Design the upper half of a toy gearbox. Origin on the output shaft at mid-length, x along it with the nose at −x, z = 0 on the joint with the lower half. Sizes in mm.

- Lower half: rim 36 long, 20.6 wide at most. Pins Ø1.4 × 2 stand up at (−11, ±7) and (15, ±2.7).
- Output shaft: Ø1, through both ends. Its Ø9.4 gear lies at x −8 to −11.
- Motor: Ø4 × 12, centred at x 0, z 6.02, 0.07 mN·m. Its pinion, Ø3.8, spans x −7.7 to −11.2.
- Two terminal springs: Ø4.2 × 8.4, axes at y ±5.7, z 2.1, starting at x 3.4. A child pushes the bared ends of Ø1.1 wires into them from the sides at x 6.2 to 8.3, with 3 N. They must not touch the shaft. Each spring's tail, a Ø0.4 wire, runs 3 mm toward the nose above the spring's axis, at z 4.2, and is soldered to a motor lead.
- Tail fin: its fork, 1.8 thick, clicks from above over a Ø2.8 bar at x 11.5, z 6.2.

We need 300,000 a year, and the line must fit the motor without tools.

The shell has to position a motor, a shaft and two springs at once, so I build all their seats into one ABS moulding with a 1.1 mm wall.

The motor clicks into a cradle 8 mm long, bored 3.95 mm for the 4 mm can, past barbs 3.3 mm apart. Stops at both ends keep it from sliding. Two slots through the back let the mould reach the barbs without slides.

The shaft gets half-seats of 1.08 mm in a rib beside the gear and in the tail wall. The nose hole is 1.4 mm, so a bowed shell doesn't bind the shaft on a third seat.

Each spring lies under an arch 9 mm long, which leaves 0.6 mm for the coils to part. A 1 mm wall behind it takes the push of the wire and keeps the coils off the shaft. Slits in the flanks let the wires in. The fin's bar spans a window near the tail. Faceted holes take the lower half's pins.

CAD program (build123d, mm):

```python
"""Motor shell."""

import functools
from math import copysign, cos, hypot, pi, radians, sin, tan
from build123d import *

WALL = 1.1
DRAFT = 0.6
GRIP = 0.05  # hooks and clips, which give, are this much tight
FACET_TIGHT, FACET_PLAY = 0.04, 0.01  # of a socket's facets: 13 N on a pin
SEAM = 0.25  # the rebate that marks the gearbox's seam
PLAY = 0.2  # running fits
PEG_D = 2.8
PIN_D, PIN_L, PIN_BOSS_D = 1.4, 2.0, 3.2  # pins that close the gearbox
ROD_D = 1.0
EGG = [  # x, half width, height over the seam, depth under it
    (-18, 4.4, 4.4, 4.0), (-16, 6.6, 7.4, 5.2), (-13, 8.5, 9.9, 6.2), (-9, 9.8, 11.4, 6.8), (-4, 10.3, 12.0, 7.0),
    (1, 10.2, 11.7, 7.0), (6, 9.3, 10.4, 6.5), (10, 7.7, 8.4, 5.7), (14, 5.6, 5.9, 4.5), (18, 3.2, 3.2, 3.0)]
EGG_END = EGG[-1][0]
SHELL_WALL = 1.1
SHELL_PINS = [(x, side * y) for x, y in ((-11, 7.0), (15, 2.7)) for side in (1, -1)]
WING_SPAN = 46
MODULE = 0.3
PINION_TEETH = 10
GEAR_TEETH = 30
SHAFT_SEAT_D = ROD_D + 0.08  # two seats carry the shaft: the rib beside the gear, and the tail's wall
NOSE_HOLE_X, NOSE_HOLE_D = (-EGG_END - 1, 2 - EGG_END), ROD_D + 2 * PLAY  # the nose's wall stands clear of the shaft, and only backs it under a push
MESH_GAP = 0.02  # wherever the shaft lies in its seats, the centres are 5.98 to 6.06 and the contact ratio 1.25 or more
MOTOR_Z = MODULE * (PINION_TEETH + GEAR_TEETH) / 2 + MESH_GAP
MOTOR_D = 4.0
MOTOR_L = 12
MOTOR_SLOT_L, MOTOR_SLOT_Y = 11.6, (0.8, 2.4)
CRADLE_L, CRADLE_MOUTH = 8, 3.3  # the clip that holds the motor
SPRING_D = 4.2
SPRING_X, SPRING_Y, POCKET_L = 3.4, 5.7, 9.0  # the pocket leaves the coils room to part for a jumper
SLIT_X = (6.2, 8.3)
SLIT_Y = 4.2
POCKET_WALL_X, POCKET_WALL_Y = (6.5, 11.3), (2.4, SPRING_Y - SPRING_D / 2 - PLAY)  # backs a spring as its jumper is pushed in, and keeps it off the shaft
FIN_BAR_X = 11.5
FIN_BAR_Z = 6.2
FIN_WINDOW_X = (8.0, 14.8)
FIN_T = 1.8
CUT = Mode.SUBTRACT
SIDES = (1, -1)


def about(middle, size):
    return middle - size / 2, middle + size / 2


def on_side(side, span):
    return side * span[0], side * span[1]


def level(x, y, z):
    """A plane at the first height of z that looks toward the second."""
    return Plane((x, y, z[0]), x_dir=(1, 0, 0), z_dir=(0, 0, 1 if z[1] > z[0] else -1))


def block(x, y, z, draft=0.0, r=0.0, mode=Mode.ADD):
    """A rectangle over the spans x and y, raised from z[0] to z[1]; draft narrows it on the way, or widens it if negative."""
    length, width, height = abs(x[1] - x[0]), abs(y[1] - y[0]), abs(z[1] - z[0])
    if draft < 0:
        more = 2 * height * tan(radians(-draft))
        length, width, z = length + more, width + more, z[::-1]
    with BuildSketch(level(sum(x) / 2, sum(y) / 2, z)) as plan:
        RectangleRounded(length, width, r) if r else Rectangle(length, width)
    return extrude(plan.sketch, height, taper=abs(draft), mode=mode)


def post(x, y, z, d, draft=0.0, tip=0.0, mode=Mode.ADD):
    """An upright pin or boss from z[0] to z[1], with a chamfer of tip at its far end."""
    height = abs(z[1] - z[0])
    end = d / 2 - height * tan(radians(draft))
    top = [(end, height - tip), (end - tip, height)] if tip else [(end, height)]
    return turned(level(x, y, z), [(0, 0), (d / 2, 0), *top, (0, height)], mode)


def grip_socket(x, y, z, d, flats=3, lead=0.2):
    """A faceted hole for a round pin of d, from its mouth at z[0] to z[1]. Only every third facet touches: the wall bends between these, so it grips lightly and springs back."""
    depth = abs(z[1] - z[0])
    with BuildPart() as bore:
        with BuildSketch(level(x, y, z)):
            RegularPolygon(d / 2 + FACET_PLAY + depth * tan(radians(DRAFT)), 3 * flats, major_radius=False)
        extrude(amount=depth, taper=DRAFT)
        with BuildSketch(level(x, y, z)):
            RegularPolygon((d - FACET_TIGHT) / 2, flats, major_radius=False)
        extrude(amount=depth, mode=Mode.INTERSECT)
    add(bore.part, mode=CUT)
    post(x, y, (z[0], z[0] + copysign(lead + d / 10, z[1] - z[0])), d + 2 * lead, 45, mode=CUT)


def turned(plane, points, mode=Mode.ADD):
    """A profile of (radius, height) revolved about the plane's normal."""
    with BuildSketch(Plane(plane.origin, x_dir=plane.x_dir, z_dir=-plane.y_dir)) as profile:
        Polygon(*points, align=None)
    return revolve(profile.sketch, Axis(plane.origin, plane.z_dir), mode=mode)


def rod(start, end, d, mode=Mode.ADD):
    way = Vector(end) - Vector(start)
    with BuildSketch(Plane(start, z_dir=way)) as section:
        Circle(d / 2)
    return extrude(section.sketch, way.length, mode=mode)


def end_profile(points, x, mode=Mode.ADD):
    """A polygon of (y, z), drawn out over the span x."""
    with BuildSketch(Plane.YZ.offset(min(x))) as profile:
        Polygon(*points, align=None)
    return extrude(profile.sketch, abs(x[1] - x[0]), dir=(1, 0, 0), mode=mode)


@functools.cache
def egg(side, wall=0.0):
    """The gearbox's skin for the upper (1) or the lower (-1) shell, or that skin taken in by wall."""
    sections = []
    for k, row in enumerate(EGG):
        before, after = EGG[max(k - 1, 0)], EGG[min(k + 1, len(EGG) - 1)]
        x = max(min(row[0], EGG_END - wall), wall - EGG_END)
        sizes = []
        for i in (1, 2 if side > 0 else 3):
            slope = (after[i] - before[i]) / (after[0] - before[0])
            sizes.append(row[i] + slope * (x - row[0]) - wall * hypot(1, 1.2 * slope))
        wide, high = sizes
        lean = copysign(tan(radians(1)), x) * (abs(row[0]) == EGG_END)  # draft of the end walls
        turns = [2 * pi * n / 16 for n in range(16)]
        sections.append(Wire([Edge.make_spline([(x + lean * high * cos(t), wide * sin(t), -side * high * cos(t)) for t in turns], periodic=True, parameters=list(range(17)))]))
    return Solid.make_loft(sections)


def spring_arch(side, x, r):
    """An arch of radius r over a terminal spring, open toward the seam, with draft on its far end."""
    with BuildPart() as arch:
        with BuildSketch(Plane.YZ.offset(x[0])):
            with Locations((side * SPRING_Y, SPRING_D / 2)):
                Circle(r)
                Rectangle(2 * r, 2 * r, align=(Align.CENTER, Align.MAX))
        extrude(amount=x[1] - x[0] + 1)
        split(bisect_by=Plane((x[1], 0, SPRING_D), z_dir=(-1, 0, -tan(radians(1)))))
    return arch.part


def nose_hole(mode=Mode.ADD):
    return rod((NOSE_HOLE_X[0], 0, 0), (NOSE_HOLE_X[1], 0, 0), NOSE_HOLE_D, mode)


def shaft_seats():
    rod((-EGG_END - 1, 0, 0), (EGG_END + 1, 0, 0), SHAFT_SEAT_D, CUT)
    nose_hole(CUT)


EAR_X = (SLIT_X[1], SPRING_X + POCKET_L + WALL)
POCKET_R = (SPRING_D + PLAY) / 2
EAR_R = POCKET_R + SHELL_WALL

with BuildPart() as ears:
    for side in SIDES:
        add(spring_arch(side, EAR_X, EAR_R))
    fillet(ears.faces().group_by(Axis.X)[-1].edges().filter_by(lambda e: e.center().Z > -0.5), 0.9)
with BuildPart() as room:
    add(egg(1, SHELL_WALL))
    for x, y in SHELL_PINS:
        post(x, y, (-1, 11), PIN_BOSS_D, -DRAFT, mode=CUT)
    block(about(0, CRADLE_L), about(0, 7), (MOTOR_Z - 2.1, 12), -DRAFT, mode=CUT)
    for end, width in ((-1, 3.6), (1, sum(POCKET_WALL_Y))):  # motor stops; the aft one ties the pockets' walls
        block(on_side(end, about((MOTOR_L + PLAY + WALL) / 2, WALL)), about(0, width), (MOTOR_Z + 0.7, 12), -DRAFT, mode=CUT)
    for side in SIDES:
        block(POCKET_WALL_X, on_side(side, POCKET_WALL_Y), (0.4, 12), -DRAFT, mode=CUT)
        for y in ((3.2, 5.1), (6.3, 11)):  # spring stop, slit for its tail; the inner half is one with the cradle
            block((SPRING_X - 1, SPRING_X), on_side(side, y), (0.4, 12), -DRAFT, mode=CUT)
    block((-13, -12), about(0, 5), (-1, 12), -DRAFT, mode=CUT)  # bearing rib beside the gear
    block(about(FIN_BAR_X, PEG_D), about(0, 7), (FIN_BAR_Z, 12), mode=CUT)
with BuildPart() as seam:
    block(about(0, 3 * EGG_END), about(0, WING_SPAN), (-1, SEAM))
    add(egg(1, SEAM), mode=CUT)
with BuildPart() as bar:
    rod((FIN_BAR_X, -3.3, FIN_BAR_Z), (FIN_BAR_X, 3.3, FIN_BAR_Z), PEG_D)
    fillet(bar.edges().filter_by(GeomType.CIRCLE), 1.2)
with BuildPart() as shell:
    add(egg(1))
    add(seam.part, mode=CUT)
    add(ears.part)
    split(bisect_by=Plane.XY)
    add(room.part, mode=CUT)
    for side in SIDES:
        add(spring_arch(side, (SPRING_X, SPRING_X + POCKET_L), POCKET_R), mode=CUT)
        block(SLIT_X, on_side(side, (SLIT_Y, 12)), (0, 13), -DRAFT, mode=CUT)
        block(about(0, MOTOR_SLOT_L), on_side(side, MOTOR_SLOT_Y), (MOTOR_Z, 13), -DRAFT, mode=CUT)
    # The motor clicks in past two barbs, and the cradle grips it against its own torque
    rod((-MOTOR_L / 2, 0, MOTOR_Z), (MOTOR_L / 2, 0, MOTOR_Z), MOTOR_D - GRIP, CUT)
    barb = CRADLE_MOUTH / 2
    end_profile([(s * y, MOTOR_Z + z) for s in SIDES for y, z in [(barb, 0), (barb, -1.4), (barb + 0.6, -2.2)][::s]], about(0, CRADLE_L + 1), CUT)
    # Cockpit: two windows in the nose
    with BuildSketch(Plane.XY.offset(3)):
        with Locations((-11.7, 0)):
            Ellipse(3.3, 3.0)
            Rectangle(4, 7, align=(Align.MIN, Align.CENTER), mode=Mode.INTERSECT)
        with Locations((-14.5, 0)):
            RectangleRounded(2.4, 3.4, 0.5)
    extrude(amount=10, mode=CUT)
    block((-EGG_END, -14.5), about(0, 3.4), (6.9, 12), mode=CUT)
    # The fin's fork straddles a bar between two windows
    block(FIN_WINDOW_X, about(0, FIN_T + PLAY), (FIN_BAR_Z, 12), -DRAFT, mode=CUT)
    block(FIN_WINDOW_X, about(0, FIN_T + PLAY), (FIN_BAR_Z, 0), -DRAFT, mode=CUT)
    block((FIN_WINDOW_X[0], FIN_BAR_X - PEG_D / 2), about(0, 3.4), (5, 12), mode=CUT)
    add(bar.part)
    for x, y in SHELL_PINS:
        grip_socket(x, y, (0, PIN_L + 0.3), PIN_D)
    shaft_seats()

result = shell.part
```
